- Floor under two battery packs in a drone's pod, 40 a year.
- Datum: centreline at the rear joint of the pod's front section.
- Packs: each 62 × 220 × 90 mm and 2.9 kg, side by side, from 215 mm ahead of datum to 5 behind.
- It rests on three cross ribs of the pod, 17, 135 and 229 mm ahead. At this height the pod leaves about 144 mm of width.
- Two upright boards, 3 mm thick, stand 67 mm from the centreline. Each has three tabs, 20 mm long, at 35, 115 and 205 mm ahead.
- Two M4 screws for the packs' front stop pass down through it, 30 mm each side and 229 ahead.
- Cooling air enters through the belly below.
- Two straps, 20 mm wide and 1.5 mm thick, run round floor, boards and packs, 120 and 180 mm ahead.
- Load: 3.8 g on the packs.

A flat floor on ribs calls for sheet. I laser-cut it from 3 mm plywood, 137 × 243 mm: light, stiff, easy to bond and not conductive under the packs.

At 3.8 g the packs press with 216 N, about 1 N for each millimetre of length. The longest span between ribs is 118 mm, which gives 1.7 N·m. At a row of slots only 49 mm of width is left, so the stress is 23 MPa at most; the stiff packs bridge much of that span themselves. The face grain must run lengthwise: 3 mm birch plywood bears about 60 MPa along it, but only about 10 across.

Those slots, twelve of 44 × 12 mm, take out almost a fifth of the area and bare the packs' undersides to the air in the belly. The packs cover them all, so the air goes up past the tray's long edges. Notches in the long edges take the side boards' tabs with 0.1 mm at each end for glue, and two 4.5 mm holes pass the stop's screws.

The part in CadQuery (millimetres):

```python
"""Battery tray."""

import cadquery as cq

SIDES = (1, -1)  # port, starboard
BOND = 0.1
PLY = 3
TRAY_HALF = 68.5
TRAY_Y = (-245, -2)
STOP_Y = -229
GUARD_X = 67
GUARD_TABS = (-205, -115, -35)
STOP_SCREW_X = 30
TRAY_SLOT_X = 31
TRAY_SLOT_Y = (-205, -187, -110, -85, -60, -35)
CLEAR = {2: 2.2, 3: 3.4, 4: 4.5, 5: 5.3, 6: 6.6}

tray = (
    cq.Workplane("XY")
    .moveTo(0, sum(TRAY_Y) / 2)
    .rect(2 * TRAY_HALF, TRAY_Y[1] - TRAY_Y[0])
    .extrude(PLY)
    .edges("|Z")
    .fillet(5)
)

slots = (
    cq.Workplane("XY")
    .pushPoints([(s * TRAY_SLOT_X, y) for s in SIDES for y in TRAY_SLOT_Y])
    .slot2D(44, 12)
    .extrude(PLY)
)
guard_tabs = (
    cq.Workplane("XY")
    .pushPoints([(s * (GUARD_X + 1), y) for s in SIDES for y in GUARD_TABS])
    .rect(PLY + 2, 20 + 2 * BOND)
    .extrude(PLY)
)
stop_screws = (
    cq.Workplane("XY")
    .pushPoints([(s * STOP_SCREW_X, STOP_Y) for s in SIDES])
    .circle(CLEAR[4] / 2)
    .extrude(PLY)
)

result = tray.cut(slots).cut(guard_tabs).cut(stop_screws)
```
